An operator turns a knob outside a housing to slide a feed gate inside it, and this rod joins the two. Take the inner bush's thrust face as datum. Two bronze bushes of 16 mm bore carry the rod through the wall; the outer one's face is 92 mm outward. The knob's hub runs against that, with a bore 16 mm wide and 28 mm deep, cross drilled 4 mm at 12 mm from its face. Inside, a bronze M16 × 2 nut, 25 mm long, travels with the gate. It starts 5 mm from the datum and must stop after 60 mm of travel. The gate pushes or pulls with up to 250 N, must stay where it is set, and works in wet grit. Yearly need: 60.

Holding a setting is the first demand, and a 2 mm pitch on M16 does it: the thread climbs at about 2.5°, well under the friction angle of steel on bronze. Thirty turns give the 60 mm.

I turn the rod from 304 bright bar, 214 mm long. The journal is 15.95 mm, for 0.05 mm of play in the bushes. A collar, 25 mm across and 5 mm thick, bears on the inner bush when the gate pushes outward, and stops the nut at the open end. When the gate pulls, the knob's hub bears on the outer bush, through a 4 mm pin in a reamed hole.

At the far end a 12 mm groove takes a clip that stops the nut after its 60 mm. A relief 13 mm across and 4 mm wide beside the collar lets the threading tool run out. It is the weakest section between nut and bushes, and 250 N over 133 mm² is 2 MPa. Both ends are chamfered to enter bushes, knob and nut.

The model, in CadQuery:

```python
"""Gate rod. A spindle: the collar's thrust face is at z = 0, between the journal and the thread."""

import cadquery as cq

GATE_TRAVEL = 60
ROD_D = 16
ROD_PLAY = 0.05
ROD_COLLAR = (25, 5)
ROD_RELIEF = (13, 4)
ROD_GROOVE = (12, 1.35)  # for DIN 6799 12
GATE_NUT = (25, 56, 25)
BOSS, BUSH = (30, 30, 90), (18, 17, 24, 1)  # bush: outside, length, flange and its thickness
KNOB_BORE = 28
KNOB_PIN = (4, 12)
KNOB_AT = -BOSS[2] - 2 * BUSH[3] - 0.3
ROD_STOP = ROD_COLLAR[1] + GATE_NUT[2] + GATE_TRAVEL
ROD_ENDS = (KNOB_AT - KNOB_BORE + 2, ROD_STOP + 6)


def tube(outside, inside, length):
    return cq.Workplane("XY").circle(outside / 2).circle(inside / 2).extrude(length)


(knob_end, tip), (collar_d, collar) = ROD_ENDS, ROD_COLLAR
rod = (
    cq.Workplane("XY", origin=(0, 0, knob_end))
    .circle((ROD_D - ROD_PLAY) / 2)
    .extrude(-knob_end)
    .faces(">Z")
    .workplane()
    .circle(collar_d / 2)
    .extrude(collar)
    .faces(">Z")
    .workplane()
    .circle(ROD_D / 2)  # M16
    .extrude(tip - collar)
    .faces("<Z or >Z")
    .edges()
    .chamfer(1.2)
)
for z, groove in ((collar, ROD_RELIEF), (ROD_STOP, ROD_GROOVE)):
    rod = rod.cut(tube(ROD_D, *groove).translate((0, 0, z)))

pin_hole = (
    cq.Workplane("XZ", origin=(0, 0, KNOB_AT - KNOB_PIN[1]))
    .circle(KNOB_PIN[0] / 2)
    .extrude(ROD_D, both=True)
)

result = rod.cut(pin_hole)
```
